This fixed plate carries a hip drive's output bearing, ring gear and end stops in a walking exoskeleton. It serves both hips. z runs outward from the leg disc's inner face; angles are from horizontal, 90° up; mm.

- Bearing 51 × 5 at z 7.5; below it a 1.5 O-ring on a 44 hub.
- Gear flange, radius 30.87, at z 12.5. On radius 28.3: six M2.5 from 0°, three 2.5 dowels from 30°.
- Housing face z 14, bore radius 42. On radius 39: M2.5 at 60, 120, 240, 300°; 3 mm dowels at 0, 180°.
- Motor guard, same face and radius: M2 at 45, 135, 270°; pegs 1.9 × 1 at 150, 330°.
- Sensor pegs, 2 mm, at (±3, 28); 3 mm grommet at (0, 39).
- Leg disc: floor z 2, rim z 10. On the floor a code ring, radius 26 to 30, top z 3.2. The disc's 9 mm lug, from radius 32.8, stops centred at 4 and 176°. A pawl also stops there, touching 2.3 × 4 on a lever of 34.2, from z 3.6.
- 40 N m. 10,000 yearly.

One casting in A380 joins the stops to the bearing's seat, so the load has no extra joint to cross. Only seats, holes and the two faces that stop the leg need milling.

The outer plate is 2 mm thick. Toward the bearing it deepens to a hub, which holds the bearing over its full 5 mm. The seat is bored to 51.03 mm for retaining compound, because a press fit would take up the play of such a thin ring. Below it, a seat of radius 23.3 mm leaves 1.3 mm for the 1.5 mm O-ring.

The stops are two blocks, 14 mm wide, between radii 30.5 and 37 mm. At 40 N m the pawl pushes with 40 / 0.0342 = 1,170 N, which is 127 MPa on its 2.3 × 4 mm if it lies flat; the alloy yields at about 160. The blocks therefore grow out of both plate and hub, with 1.5 degrees of draft. They end at z 3.6, level with the pawl's underside and 1.6 mm off the disc's floor. Their straight inner sides reach in to radius 29.5 mm, where they pass 0.4 mm over the code ring.

Left as cast, the faces that stop the leg would slope with the draft, by 4 × tan 1.5° = 0.10 mm over the pawl's height, so pawl and lug would bear on an edge and dent the alloy. These two faces therefore have 0.3 mm of stock in the casting and are milled parallel to the axis, 4.5 mm from the stopped lug's middle, from z 3.6 to 10.2, just past the lug's end. A 2 mm cutter passes beside the hub.

CAD program (CadQuery, mm):

```python
"""Drive base."""

import math
import cadquery as cq

HIP_FORWARD, HIP_BACK = 100, 84  # forward the 184 degrees end short of the battery
MAIN_BEARING, MAIN_BEARING_Z = (40, 51, 5), 7.5  # crossed roller bearing CRBT405A
SEAL_SEAT_R = 23.3
BASE_R, BASE_Z, BASE_T, BASE_HUB_R, BASE_HUB_Z, BASE_LIP_R, BASE_LIP_Z = 41.9, 12, 2, 31.6, 7, 22.3, 4.5
BASE_SCREW_R = 39
RING_SCREW_R = 28.3
BASE_DOWEL = (3, 8)
RING_DOWEL = (2.5, 6)
LEAD_HOLE, SENSOR_GROMMET = (0, 39), (1.5, 3, 5)
STOP_RADII, STOP_Z, STOP_W, STOP_LUG, OVERTRAVEL = (30.5, 37), 3.6, 14, (32.8, 9), 2  # the lug: from its radius, so wide
STOP_STOCK, STOP_MILLED_Z, STOP_CORNER_R = 0.3, 10.2, 1.8  # on the faces that stop the leg, which are milled up to this height; the corners leave the pawl 2.3 mm of them
RING_FLANGE_R = 30.87
GUARD_FOOT_R = 39
GUARD_FOOT_ANGLES = (45, 135, 270)
GUARD_PEG = (1.9, 1)
GUARD_PEG_ANGLES = (150, 330)
CODE_RING_R = 28
HEAD_PEG = (2, 2.5)
HEAD_PEG_X = 3
CLEAR = {2: 2.2, 2.5: 2.9, 3: 3.4, 4: 4.5}
BOND = 0.03


def sin(a):
    return math.sin(math.radians(a))


def cos(a):
    return math.cos(math.radians(a))


def tan(a):
    return math.tan(math.radians(a))


def polar(r, a):
    return r * cos(a), r * sin(a)


def around(r, count, start=0):
    return [polar(r, start + 360 * k / count) for k in range(count)]


def turned(profile):
    """A profile of (radius, height) corners turned about Z."""
    return cq.Workplane("XZ").polyline(profile).close().revolve(360, (0, 0, 0), (0, 1, 0))


def drilled(at, d, z0, z1):
    """A blind hole from z0 down to z1, with the drill's point beyond."""
    return turned([(0, z0), (d / 2, z0), (d / 2, z1), (0, z1 - d / 2 / tan(70))]).translate((*at, 0))


BASE_SCREWS, BASE_DOWELS = [polar(BASE_SCREW_R, a) for a in (60, 120, 240, 300)], around(BASE_SCREW_R, 2)
RING_SCREWS, RING_DOWELS = around(RING_SCREW_R, 6), around(RING_SCREW_R, 3, 30)
GUARD_FEET, GUARD_PEGS = ([polar(GUARD_FOOT_R, a) for a in angles] for angles in (GUARD_FOOT_ANGLES, GUARD_PEG_ANGLES))
HEAD_PEGS = [(k * HEAD_PEG_X, CODE_RING_R) for k in (-1, 1)]
RING_Z = MAIN_BEARING_Z + MAIN_BEARING[2]
MAIN_SEAT_D = MAIN_BEARING[1] + BOND
STOP_ANGLE = -90 + (HIP_FORWARD + HIP_BACK) / 2 + OVERTRAVEL  # where the lug's middle stands when it is stopped


def base_bore():
    seat, top = MAIN_SEAT_D / 2, BASE_Z + BASE_T
    return [(RING_FLANGE_R + 0.33, top), (RING_FLANGE_R + 0.03, top - 0.3), (RING_FLANGE_R + 0.03, RING_Z), (seat + 0.3, RING_Z), (seat, RING_Z - 0.3), (seat, MAIN_BEARING_Z),
            (SEAL_SEAT_R, MAIN_BEARING_Z), (SEAL_SEAT_R, BASE_LIP_Z + 1.2), (BASE_LIP_R, BASE_LIP_Z + 1.2), (BASE_LIP_R, BASE_LIP_Z)]


def base_outside():
    return [(24.6, BASE_LIP_Z), (25.2, BASE_HUB_Z), (BASE_HUB_R, BASE_HUB_Z), (BASE_HUB_R + 0.8, BASE_Z), (BASE_R - 0.05, BASE_Z), (BASE_R, BASE_Z + BASE_T)]


def both_stops(shape):
    """A shape drawn beside the lug, at both ends of the hip's range."""
    return shape.rotate((0, 0, 0), (0, 0, 1), STOP_ANGLE).mirror("YZ", union=True)


def stop_blocks():
    """The disc's lug meets one of them just past each end of the hip's range, and the pawl meets the rear one sooner. As cast, the draft slopes all their sides."""
    near, far = STOP_LUG[1] / 2 - STOP_STOCK, STOP_LUG[1] / 2 + STOP_W
    corners = [(math.sqrt(r ** 2 - y ** 2), y) for r, y in ((STOP_RADII[0], near), (STOP_RADII[1], near), (STOP_RADII[1], far), (STOP_RADII[0], far))]
    outline = cq.Sketch().polygon(corners + corners[:1]).vertices().fillet(STOP_CORNER_R)
    block = cq.Workplane(origin=(0, 0, STOP_Z)).placeSketch(outline).extrude(BASE_Z + 0.5 - STOP_Z, taper=-1.5)
    return both_stops(block)


def stop_faces():
    """What a 2 mm cutter takes off the blocks beside the hub, so that pawl and lug lie flat on them."""
    start, end, face = STOP_LUG[0] - 0.8, STOP_RADII[1] + 1, STOP_LUG[1] / 2
    cut = (
        cq.Workplane(origin=(start, face - 1.1, STOP_Z - 1))
        .box(end - start, 1.1, STOP_MILLED_Z - STOP_Z + 1, centered=False)
        .edges("|Z and <X and >Y")
        .fillet(1)
    )
    return both_stops(cut)


part = (
    turned(base_outside() + base_bore())
    .edges("%CIRCLE")
    .filter(lambda e: abs(e.radius() - (BASE_HUB_R + 0.8)) < 0.01)
    .fillet(1)
    .union(stop_blocks())
    .cut(stop_faces())
)

part = (
    part.copyWorkplane(cq.Workplane(origin=(0, 0, BASE_Z + BASE_T)))
    .pushPoints(BASE_SCREWS + RING_SCREWS).hole(CLEAR[2.5])
    .pushPoints(GUARD_FEET).hole(CLEAR[2])
    .pushPoints(BASE_DOWELS).hole(BASE_DOWEL[0] + BOND)
    .pushPoints(RING_DOWELS).hole(RING_DOWEL[0] + BOND)
    .pushPoints([LEAD_HOLE]).hole(SENSOR_GROMMET[1])
    .pushPoints(HEAD_PEGS).hole(HEAD_PEG[0] + BOND)
)

for p in GUARD_PEGS:
    part = part.cut(drilled(p, GUARD_PEG[0] + 0.05, BASE_Z + BASE_T, BASE_Z + BASE_T - GUARD_PEG[1] - 0.1))

result = part
```
